Please design the block that turns two grip oil lines forward to their hoses. It bolts to the side of a steel block under a grapple's top plate.

Take the point on the joint face midway between the two M8 threads as datum: z out from the face, x rearward, y up. Oil arrives at (4.9, 9.5) for closing and (-4.9, -9.5) for opening, through 11 x 2.5 O-rings. M8 threads wait at (±16, 0).

Both hoses start from G3/8 ports facing forward, at x -38, so that they run midway between the moving link and the body's front wall. A spanner must get round each 22 mm hexagon, so keep the ports about 40 mm apart.

The top plate is 33.5 mm above the datum, the body's walls are 95 mm to front and rear, and its end wall is 112 mm out at the top plate and slopes outward below it. Spanners come in through that wall's window, which is 174 mm wide and runs down from 15 mm above the datum. Underneath, the grip cylinder swings up to 46 mm below the datum. Pressure is 300 bar at 25 L/min, in mud and rain. Volume: 250 a year.

Two ports must stand 40 mm apart on a low face, so the block grows outward: 66 mm from the joint face, 45 high and 62 front to back. It is milled from C45 flat bar and zinc plated; steel holds the G3/8 threads at 300 bar.

The closing port lies 50 mm out and the opening port 14 mm out. With the 19 mm between their levels, they stand 41 mm apart.

Each line is an 8 mm drilling from the joint face, met by a 6 mm drilling from its port. Every oil hole is open at one end only, so no plugs are needed. The port drillings pass above and below the screw holes with 2 mm of wall.

The O-ring seats, 16 wide and 2 deep, are in this block's face, so the mating face stays plain. Two M8 screws run through the full 66 mm, one each side of the oil, and press the joint evenly.

The model, in CadQuery:

```python
"""Grip block."""

from math import cos, radians, sin, tan
import cadquery as cq


def polar(radius, angle, centre=(0, 0)):
    return centre[0] + radius * cos(radians(angle)), centre[1] + radius * sin(radians(angle))


HOSE_FACE = 38  # both ports lie this far in front of the datum, so their hoses run midway between link and wall
OIL_D, OIL_R, OIL_ANGLES = 8, 19, (15, 195, 75, 255)
OILWAYS = [polar(OIL_R, a) for a in OIL_ANGLES]
ORING_BORE, ORING_CORD, ORING_SEAT = 11, 2.5, 2
GRIP_T, GRIP_REAR, GRIP_H, GRIP_SCREW_Y = 66, 24, 45, 16
PORT_LEVELS = (-24, -43)
PORT_PLACES = (50, 14)  # from the grip block's joint face: the ports stand 41 apart, for a spanner through the end wall's window
GRIP_MID = sum(PORT_LEVELS) / 2
G38 = (16.662, 1.337)
CLEAR = {6: 6.6, 8: 9, 10: 11, 12: 13.5, 20: 22}
PITCH = {6: 1, 8: 1.25, 10: 1.5, 12: 1.75, 20: 2.5}
UP = (0, 0, 1)


def drilled(at, along, d, depth, **more):
    return dict(at=tuple(at), along=tuple(along), d=d, depth=depth, **more)


def tapped(at, along, thread, depth, spare=None):
    """A tapped hole; thread is a coarse size or (diameter, pitch). The drill goes on by spare."""
    d, pitch = thread if isinstance(thread, tuple) else (thread, PITCH[thread])
    return drilled(at, along, round(d - pitch, 1), depth + (3 * pitch if spare is None else spare), tap=d, pitch=pitch, tap_depth=depth)


def hole_room(hole):
    """What drill and tap take away, with the drill's point of 118 degrees."""
    r, depth = hole["d"] / 2, hole["depth"]
    mouth = [(hole["tap"] / 2, 0), (hole["tap"] / 2, hole["tap_depth"]), (r, hole["tap_depth"])] if "tap" in hole else [(r, 0)]
    room = (
        cq.Workplane("XZ")
        .polyline([(0, 0), *mouth, (r, depth), (0, depth + r / tan(radians(59)))])
        .close()
        .revolve(360, (0, 0), (0, 1))
    )
    return room.val().moved(cq.Plane(origin=hole["at"], normal=hole["along"]).location)


def drill(body, holes):
    for hole in holes:
        body = body.cut(cq.Workplane(obj=hole_room(hole)))
    return body


PORT_DEEP = 12
ORING_D = ORING_BORE + 2 * ORING_CORD
GRIP_WAYS = [(p[1], z) for p, z in zip(OILWAYS, PORT_LEVELS)]
GRIP_SCREWS = [(side * GRIP_SCREW_Y, GRIP_MID) for side in (-1, 1)]
GRIP_PORTS = [(-HOSE_FACE, z - GRIP_MID, place) for z, place in zip(PORT_LEVELS, PORT_PLACES)]
GRIP_HOLES = [*[drilled((y, z - GRIP_MID, 0), UP, OIL_D, place + 3) for (y, z), place in zip(GRIP_WAYS, PORT_PLACES)],
              *[tapped(at, (1, 0, 0), G38, PORT_DEEP, spare=2.5) for at in GRIP_PORTS],
              *[drilled(at, (1, 0, 0), 6, round(HOSE_FACE + y)) for at, (y, _) in zip(GRIP_PORTS, GRIP_WAYS)]]

part = (
    cq.Workplane("XY")
    .box(HOSE_FACE + GRIP_REAR, GRIP_H, GRIP_T, centered=(True, True, False))
    .translate(((GRIP_REAR - HOSE_FACE) / 2, 0, 0))
)
part = part.cut(
    cq.Workplane("XY")
    .pushPoints([(y, z - GRIP_MID) for y, z in GRIP_WAYS])
    .circle(ORING_D / 2)
    .extrude(ORING_SEAT)
)
part = part.cut(
    cq.Workplane("XY")
    .pushPoints([(y, 0) for y, _ in GRIP_SCREWS])
    .circle(CLEAR[8] / 2)
    .extrude(GRIP_T)
)

result = drill(part, GRIP_HOLES)
```
